Background: the back of a robot hand is open, so that its circuit board can be plugged in. A lid must close it and be removable for service. Each robot has two hands, so 200 lids a year.

Datum: the board's centre on its upper face; x toward the fingers, z out of the back.
- Board: 52 × 56 mm, 1.2 thick, resting on the palm. Four holes at x = ±22, y = ±20.
- Under them the palm has pilot holes for 2.2 mm tapping screws with 4.2 mm heads.
- The palm's opening runs from x = −32 to +30, with its rim at z = −1.2.
- The palm's surface is rounded, about 84 mm wide and 12 mm high over the rim. The lid continues it flush.
- Plugs and leads lie on the board; the leads turn down round its front and rear edges.
- The hand knocks against tables; the lid carries no payload.

The same four screws can hold board and lid, which saves a second set and leaves the board free once the lid is off. So the lid has four posts, 7 mm across, that stand on the board's upper face over its holes and press it onto the palm.

Each post is bored 4.6 mm from outside, so the screw's head sinks in and bears on a 2 mm floor. The heads can't scratch a table or catch on cloth.

Between the posts the lid is a hollow shell with a 2 mm wall, which keeps the room over the board for plugs and leads. It follows the palm's rounded surface, with a gap of 0.2 mm at each end and 0.1 mm over the rim: at nominal sizes the posts seat first, and the rim carries no clamping force.

PA12 printed from powder takes the double curve and the posts in one piece, tough enough for knocks, and 200 a year don't pay for a mould. Black powder needs no paint that would chip.

The part in CadQuery (millimetres):

```python
"""Palm cover. The brief's datum, the board's centre on its upper face, lies at (92, 0, 5.2) here; x and z point the same way."""

import math
import cadquery as cq

CUFF_X = 21
PALM = [  # x, then half width, back, palm side, fullness
    (CUFF_X, 27.5, 27.5, -27.5, 2), (31, 27.5, 27.5, -27.5, 2), (40, 28, 26, -27, 2), (48, 36, 16, -21, 3),
    (62, 42, 16, -19, 4.5), (95, 42, 17, -18, 5), (116, 42, 16, -15, 5), (123, 42, 15, -14, 5), (127, 42, 15, -14, 5),
]
PALM_WALL, PALM_SPLIT_Z, COVER_X = 2, 4, (60, 122)
HAND_BOARD, HAND_BOARD_X, HAND_BOARD_HOLES = (52, 56, 1.2), 92, (44, 40)


def sin(angle):
    return math.sin(math.radians(angle))


def cos(angle):
    return math.cos(math.radians(angle))


def spaced(count, first=0):
    return [first + k * 360 / count for k in range(count)]


def smoothed(rows, steps):
    """Points on the cubic B-spline that the rows control; it starts and ends on its first and last row."""
    beyond = lambda a, b: [2 * p - q for p, q in zip(a, b)]
    rows = [beyond(rows[0], rows[1]), *rows, beyond(rows[-1], rows[-2])]
    spans = len(rows) - 3
    out = []
    for i in range(spans * steps + 1):
        k = min(i // steps, spans - 1)
        t = i / steps - k
        weights = ((1 - t) ** 3, 3 * t**3 - 6 * t * t + 4, -3 * t**3 + 3 * t * t + 3 * t + 1, t**3)
        out.append([sum(w * v for w, v in zip(weights, column)) / 6 for column in zip(*rows[k : k + 4])])
    return out


def evened(rows, count):
    """So many rows at even steps along that B-spline; a loft through uneven ones bulges."""
    fine = smoothed(rows, 24)
    run = [0]
    for a, b in zip(fine, fine[1:]):
        run.append(run[-1] + max(abs(q - p) for p, q in zip(a, b)))
    return [fine[min(sum(r < run[-1] * k / (count - 1) for r in run), len(fine) - 1)] for k in range(count)]


def inset(rings, wall, shifts=(0, 0)):
    """The rings of a skin moved inward by the wall. The end rings stay flat, and move inward along the body by the shifts."""
    last, out = len(rings) - 1, []
    for i, loop in enumerate(rings):
        middle = sum(loop, cq.Vector()) / len(loop)
        onward = (loop[0] - middle).cross(loop[len(loop) // 4] - middle).normalized()
        moved = []
        for k, point in enumerate(loop):
            along = onward if i in (0, last) else rings[i + 1][k] - rings[i - 1][k]
            inward = along.cross(loop[(k + 1) % len(loop)] - loop[k - 1]).normalized()
            moved.append(point + inward * wall + onward * {0: shifts[0], last: -shifts[1]}.get(i, 0))
        out.append(moved)
    return out


def lofted(rings):
    """A solid through rings of points, which run anticlockwise about the way from the first ring to the last."""
    count, wires = len(rings[0]), []
    quarter = count // 4
    for loop in rings:
        way = lambda k: ((loop[(k + 1) % count] - loop[k - 1]) * 8 - (loop[(k + 2) % count] - loop[k - 2])) / 12
        wires.append(cq.Wire.assembleEdges([
            cq.Edge.makeSpline(
                (loop * 2)[k : k + quarter + 1],
                tangents=[way(k % count), way((k + quarter) % count)],
                parameters=list(range(quarter + 1)),
                scale=False,
            )
            for k in range(0, count, quarter)
        ]))
    return cq.Workplane(obj=cq.Solid.makeLoft(wires))


def full(angle, n):
    """Radius of a superellipse of unit half axes and fullness n."""
    return (abs(cos(angle)) ** n + abs(sin(angle)) ** n) ** (-1 / n)


def palm_body(wall=0):
    rings = [
        [
            cq.Vector(x, w * cos(a) * full(a, n), (top + low) / 2 + (top - low) / 2 * sin(a) * full(a, n))
            for a in spaced(32, 5)
        ]
        for x, w, top, low, n in evened(PALM, 22)
    ]
    return lofted(inset(rings, wall, (wall, wall)) if wall else rings)


def hand_screws(d, z, top):
    """Cylinders at the board's holes, from z up to the top."""
    return (
        cq.Workplane("XY", origin=(HAND_BOARD_X, 0, z))
        .rarray(*HAND_BOARD_HOLES, 2, 2)
        .circle(d / 2)
        .extrude(top - z)
    )


seat = PALM_SPLIT_Z + HAND_BOARD[2]
cavity = palm_body(PALM_WALL).cut(hand_screws(7, seat, 40))
extent = cq.Workplane("XY", origin=(COVER_X[0] + 0.2, 0, PALM_SPLIT_Z + 0.1)).box(
    COVER_X[1] - COVER_X[0] - 0.4, 100, 40 - PALM_SPLIT_Z - 0.1, centered=(False, True, False)
)
cover = (
    palm_body()
    .cut(cavity)
    .intersect(extent)
    .cut(hand_screws(4.6, seat + 2, 40))
    .cut(hand_screws(2.5, seat, seat + 2))
)

result = cover
```
